Design the long bone of a robot thumb; 2,000 a year. Heights are above its bend pivot, depths toward the palm from it.
- Bend pivot: a 2.48 mm pin through a carrier 12.9 mm wide. Beyond the carrier it has a 2.38 mm pilot and an M1.6 thread, which sit in the link.
- Middle pivot: 66 mm up, 13.4 mm deep, a 2.5 mm pin. The next link straddles this one there, with a slot 7.4 mm wide. A 5 mm rod's tongue, 3 mm thick, works beside the pin.
- Short coupler's anchor: a 2 mm dowel, 68.6 mm up, 15.9 mm deep. The coupler is 3.04 mm thick.
- The bend actuator moves inside the link, with a motor 10.8 mm wide. A coupler runs on each side of it; they are 13.4 mm over their outer faces.
- A plastic sleeve slides on from the tip, starting 18.4 mm up. It is 16.5 mm wide inside (17.9 mm over its lowest 6.8 mm), narrowing by 0.55° a side. At 54 mm up, its inside reaches from 4.8 to 22.7 mm deep. M2 screws hold it from both sides, 21.3 mm up and 13.8 mm deep. It is gripped hard and must not rock onto moving parts.
- A grasp puts 225 N into the middle pivot.

The actuator takes up the inside and the sleeve limits the outside, so the link is a closed frame: two cheeks, 1.2 mm thick and 13.1 mm apart, tied under the bend pivot and by a web above the motor. Each coupler gets a way cut 0.3 mm into its cheek. Lower down, where a way crosses the cheek's knee, the 0.3 mm is put back outside.

Above the web, a neck 7.2 mm wide ends in a fork with a 3.2 mm slot. Its lugs are 2 mm thick and bored 3.5 mm for bronze bushes, which see 225 / (2 × 2 × 2.5) = 23 MPa.

Two screws on one line would let the sleeve rock. Three lands, about 33 mm above them and 0.05 mm from its walls, stop that: two beside the rod and one at the back.

Thin cheeks call for 7075-T6, milled and hard anodised. The outline and bores come first, while the block is stiff, and then it is hollowed.

The part in CadQuery (millimetres):

```python
"""Thumb base link.

x runs across the link, y away from the palm and z toward the tip. The bend pivot is at y = 8.8, z = -7.9.
"""

import math
import cadquery as cq

BORE = 2.5
PIN_THREAD = 1.6
PILOT_BORE = 2.4
PILOT_DEEP = 0.5
RUN_OUT_D, RUN_OUT, THREAD_L, BOSS_D = 1.65, 0.8, 2.4, 3.2  # room for the thread's run-out; a boss makes up what a cheek lacks
THREAD_START = PILOT_DEEP + RUN_OUT
FAR_CHEEK = THREAD_START + THREAD_L
DOWEL_D = 2
DOWEL_BORE = 2.02
LEAD_IN = 0.3
FORK_IN = 1.6
BASE_PIVOT, THUMB_MIDDLE, END_ANCHOR = (8.8, -7.9), (-4.6, 58.1), (-7.1, 60.7)  # on the base link
CHEEK_IN, CHEEK_OUT, CHEEK_Y, PAD_OUT, NECK_HALF = 6.55, 7.75, (-11, 0.6), 8.7, 3.6  # the base link's cheeks, pivot pad and neck
LUG_BUSH_D = 3.5
HEAD_FORK_Z = 53.5
WAY_DEEP, WAY_FOOT, WAY_R = 0.3, -3.5, 2.5  # each long coupler's way in the inside of a cheek, and its run-out
KNEE_OUT, KNEE_BACK, KNEE_TOP = CHEEK_OUT + WAY_DEEP, 11.3, 16.5  # where a way crosses a cheek's knee, the wall is made up outside, clear of the rubber boot round the thumb's root
WEB_Y, WEB_Z, RIB_Y = (-3.2, -2), (33, 48), 2  # ties the base link's cheeks above the motor, and carries the rib
LAND_Z, LAND_PLAY, LAND_LEAD, ROD_WAY = (45, 47), 0.05, 0.8, 3  # the sleeve bears on three lands: one on the rib, and one on each side of the rod
SLEEVE_WALL, SLEEVE_SCREW, SLEEVE_PAD = 1.1, (-5, 13.4), 8.85  # a screw on each side, and the face of the pad under it
SLEEVE_FOOT = 10.5
SLEEVE_DRAFT = 0.55
SLEEVE_HALF, SLEEVE_PALM, PALM_CORNER = 9.35, -15.3, 4.7
SLEEVE_BACK = (5.4, 5.5)


def side(x=0):
    """A workplane in y and z; it extrudes toward +x."""
    return cq.Workplane("YZ", origin=(x, 0, 0))


def front(y=0):
    """A workplane in x and z; it extrudes toward -y."""
    return cq.Workplane("XZ", origin=(0, y, 0))


def plate(half, *corners):
    """A polygon in y and z, from x = -half to half."""
    return side(-half).polyline(corners).close().extrude(2 * half)


def lever(a, radius_a, b, radius_b, half):
    """Two round ends and the web between them, from x = -half to half."""
    heading = math.atan2(b[1] - a[1], b[0] - a[0])
    angle = math.acos((radius_a - radius_b) / math.dist(a, b))

    def rim(centre, radius, turn):
        return centre[0] + radius * math.cos(heading + turn), centre[1] + radius * math.sin(heading + turn)

    return (
        side(-half)
        .moveTo(*rim(a, radius_a, -angle))
        .lineTo(*rim(b, radius_b, -angle))
        .threePointArc(rim(b, radius_b, 0), rim(b, radius_b, angle))
        .lineTo(*rim(a, radius_a, angle))
        .threePointArc(rim(a, radius_a, math.pi), rim(a, radius_a, -angle))
        .close()
        .extrude(2 * half)
    )


def span(x, y, z):
    """A box from, to on each axis; one number stands for plus and minus."""
    x, y, z = (sorted(v) if isinstance(v, tuple) else (-v, v) for v in (x, y, z))
    return cq.Workplane().box(x[1] - x[0], y[1] - y[0], z[1] - z[0], centered=False).translate((x[0], y[0], z[0]))


def across(point, d, x0=-10, x1=10):
    return side(min(x0, x1)).moveTo(*point).circle(d / 2).extrude(abs(x1 - x0))


def sleeve_inset(z):
    return (z - SLEEVE_FOOT) * math.tan(math.radians(SLEEVE_DRAFT))


y, z = BASE_PIVOT
inset = SLEEVE_WALL + sleeve_inset(LAND_Z[1]) + LAND_PLAY
palm, back = SLEEVE_PALM + inset, SLEEVE_BACK[0] - inset

# a closed frame: one cheek on each side of the actuator, tied by the web and under the pivot
link = (
    plate(KNEE_OUT, (y + 1.4, z - 7), (y + 3.4, z - 7), (y + 3.4, -1), (3.4, 11), (3.4, 25), (CHEEK_Y[1], 38), (CHEEK_Y[1], WEB_Z[1]), (CHEEK_Y[0], WEB_Z[1]), (-8.5, 10),
          (0, 0.5), (y - 1.2, -1.5), (y - 2.6, z), (y - 2.6, z - 1.2), (y + 0.4, z - 4.5))
    .edges(cq.selectors.NearestToPointSelector((0, 3.4, 11))).fillet(8)
    .edges(cq.selectors.NearestToPointSelector((0, y - 1.2, -1.5))).fillet(2.4)
)
for flank in ((CHEEK_OUT, 10), (-CHEEK_OUT, -10)):  # above and behind the knees
    link = link.cut(span(flank, 20, (KNEE_TOP, 60))).cut(span(flank, (KNEE_BACK, 20), 20))
link = (
    link.union(across(BASE_PIVOT, 5, -PAD_OUT, PAD_OUT))
    .union(across(SLEEVE_SCREW, 5, -SLEEVE_PAD, SLEEVE_PAD))
    .union(across(BASE_PIVOT, BOSS_D, CHEEK_IN, CHEEK_IN + FAR_CHEEK))  # brings the far cheek to the thread's full length
)

# window for the carrier's nose and the motor
link = link.cut(span(CHEEK_IN, 20, (z - 4.5, WEB_Z[0])).edges("|Y").fillet(1.7))

# hollow for the actuator's nose
link = link.cut(span(CHEEK_IN, (WEB_Y[0] - 20, WEB_Y[0]), (KNEE_TOP, LAND_Z[0])).edges("|Y").fillet(1.7))

# the sleeve's palm lands, with a lead-in
link = (
    link.union(plate(SLEEVE_HALF - PALM_CORNER, (WEB_Y[0], LAND_Z[0]), (palm, LAND_Z[0]), (palm, LAND_Z[1]), (palm + LAND_LEAD, WEB_Z[1]), (WEB_Y[0], WEB_Z[1])))
    .cut(span(ROD_WAY, (-20, WEB_Y[0]), (20, 60)))
    .cut(span(CHEEK_IN, (WEB_Y[1], 20), (20, 60)))
)

# the long couplers' ways, open to the back
link = link.cut(span(CHEEK_IN + WAY_DEEP, (WEB_Y[1], WEB_Y[1] + 20), (WAY_FOOT, THUMB_MIDDLE[1])).edges("|Y").fillet(WAY_R))

# rib with the sleeve's back land, neck and head
rib = plate(NECK_HALF, (WEB_Y[0], WEB_Z[0]), (RIB_Y, WEB_Z[0]), (back, LAND_Z[0]), (back, LAND_Z[1]),
            (THUMB_MIDDLE[0] + 2.6, THUMB_MIDDLE[1] - 1), (THUMB_MIDDLE[0] - 1.9, THUMB_MIDDLE[1] - 2),
            (-4.4, HEAD_FORK_Z), (WEB_Y[0], WEB_Z[1] + 3.3))
link = link.union(rib.union(lever(THUMB_MIDDLE, 2.8, END_ANCHOR, 2.1, NECK_HALF)))

# slot for the short coupler and the rod's tongue
link = link.cut(front(10).center(0, HEAD_FORK_Z + 10).slot2D(20 + 2 * FORK_IN, 2 * FORK_IN, 90).extrude(20))

# the pivot pin's seat: reamed through the near cheek; bored for the pilot and tapped in the far cheek
for d, end in ((BORE, -10), (PILOT_BORE, CHEEK_IN + PILOT_DEEP), (RUN_OUT_D, CHEEK_IN + THREAD_START), (PIN_THREAD, CHEEK_IN + FAR_CHEEK + 1)):
    link = link.cut(across(BASE_PIVOT, d, CHEEK_IN, end))
for point, d in ((THUMB_MIDDLE, LUG_BUSH_D), (END_ANCHOR, DOWEL_BORE), (SLEEVE_SCREW, 2)):
    link = link.cut(across(point, d))

# chamfer by which the dowel finds its bore
lead_r = DOWEL_D / 2 + LEAD_IN
lead_in = cq.Solid.makeCone(lead_r, 0, lead_r, cq.Vector(NECK_HALF, *END_ANCHOR), cq.Vector(-1, 0, 0))
link = link.cut(cq.Workplane(obj=lead_in))

result = link
```
